Lid and base of a car charger's control box meet in a seam that runs all round. The box lies outdoors in use, and this part keeps rain out of the seam.

- Seam outline: 202 mm long, 92.5 mm wide at the ends, 84.5 mm in the middle, ends bowed by 1 mm, corners R14.
- Lid: a groove that opens downward, 1.2 to 3.2 mm in from the outline and 3 mm deep.
- Base: a tongue 1.6 to 2.8 mm in from the outline and 1.5 mm high. It enters the groove until the rims touch.
- Squeeze: 10 to 30% of the seal's height.
- It must stay in the groove while the lid is turned over and lowered onto the base.
- IP54 at -25 to +40 C.
- Quantity: 30,000 a year.

Silicone stays soft at -25 C, so it keeps pressing on the tongue in winter. The gasket is moulded as one closed ring in the shape of the seam, so there is no joint to leak.

With the rims touching, the tongue leaves 3 - 1.5 = 1.5 mm of groove. A height of 2 mm is therefore squeezed 25%. Rubber needs somewhere to go: the section is 1.7 x 2 = 3.4 mm², and the closed groove has 2 x 3 - 1.2 x 1.5 = 4.2 mm² left for it.

At 1.7 mm wide, the ring lies loose in the 2 mm groove and would drop out of the turned lid. So 36 round nibs, 2.2 mm across, stand about every 15 mm along it and grip the groove's walls. They take only the half of the height next to the groove's bottom, which leaves the sealing face plain. The mould parts at the back face, so any flash lies away from the tongue.

The part in build123d (millimetres):

```python
"""Gasket."""

from build123d import *

DRAFT = 0.6
BOX_L = 200
BOX_W = 92.5
WAIST = 84.5
BOW = 1
BOX_R = 14
GASKET = (1.35, 3.05, 2)
NIB_D, NIBS = 2.2, 36  # they grip the gasket in its groove


def rise(outline, z0, z1, at=((0, 0),), draft=DRAFT, mode=Mode.ADD):
    """Drafted bosses, ribs or cored holes that narrow from z0 toward z1. outline: a face, a diameter, or (x size, y size[, radius])."""
    if not isinstance(outline, Face):
        with BuildSketch() as sketch:
            Circle(outline / 2) if not isinstance(outline, tuple) else RectangleRounded(*outline) if len(outline) > 2 else Rectangle(*outline)
        outline = sketch.face()
    outline = outline if outline.normal_at().Z > 0 else -outline
    solid = Solid.extrude_taper(outline, (0, 0, abs(z1 - z0)), draft) if draft else Solid.extrude(outline, (0, 0, abs(z1 - z0)))
    solid = solid if solid.center().Z * (z1 - z0) > 0 else solid.mirror(Plane.XY)
    add([Pos(x, y, z0) * solid for x, y in at], mode=mode)


def bowed(widths, ys, bow, radius):
    """An outline with arched sides and ends and round corners, alike to both sides of x = 0."""
    with BuildSketch() as sketch:
        with BuildLine():
            for s in (-1, 1):
                ThreePointArc(*[(s * w / 2, y) for w, y in zip(widths, ys)])
            for w, y, s in ((widths[0], ys[0], -1), (widths[2], ys[2], 1)):
                ThreePointArc((-w / 2, y), (0, y + s * bow), (w / 2, y))
        make_face()
        fillet(sketch.vertices(), radius)
    return sketch.face()


def plan(inset=0.0):
    return bowed([w - 2 * inset for w in (BOX_W, WAIST, BOX_W)], (inset - BOX_L / 2, 0, BOX_L / 2 - inset), BOW, BOX_R - inset)


def band(outer, inner, height):
    """A ring that follows the seam."""
    return Solid.extrude(Face(plan(outer).outer_wire(), [plan(inner).outer_wire()]), (0, 0, height))


middle = plan((GASKET[0] + GASKET[1]) / 2).outer_wire()
with BuildPart() as gasket:
    add(band(*GASKET))
    rise(NIB_D, GASKET[2], GASKET[2] / 2, [tuple(middle @ (k / NIBS))[:2] for k in range(NIBS)], draft=3)

result = gasket.part
```
